A hose swivel on a pool cleaner needs a bearing surface under its flange, so that the hose turns instead of winding up. It turns slowly and at random, in chlorinated water, with no grease.

Heights are in mm from the top of the lid's neck, which is flat and 60 across, with a water passage of 31. The swivel's flange is 50 across and flat underneath. It should ride 1.0 above the neck and can rise another 0.2 before a collar stops it. The collar surrounds the space with a recess 53.2 across up to height 1.4, narrowing to 51 above that. Suction may press the flange down with about 40 N. Yearly need: 50,000.

HDPE slides well on other plastics when wet and does not mind chlorine, so the washer needs no grease. It is a flat ring, 1 mm thick to set the flange's height.

The bore is 33 mm, 1 mm back from the water passage all round, so its edge does not catch debris even when it sits off centre. The outside is 52 mm. That lies within the collar's 53.2 mm recess but is larger than the 51 mm opening above, so the ring stays in place if the swivel lifts.

Under the 50 mm flange about 1,100 mm² carries the load. At 40 N that is 0.04 MPa, very little for HDPE.

It is injection moulded, parted at mid-thickness so that any flash lies on the rim and not on a sliding face.

The model, in FreeCAD:

```python
"""Thrust washer."""

import FreeCAD as App
import Part
from FreeCAD import Vector

NECK_TOP = 192
BORE = 31

base = Vector(0, 0, NECK_TOP)
washer = Part.makeCylinder(26, 1, base)
hole = Part.makeCylinder(BORE / 2 + 1, 1, base)

result = washer.cut(hole)
Part.show(result)
```
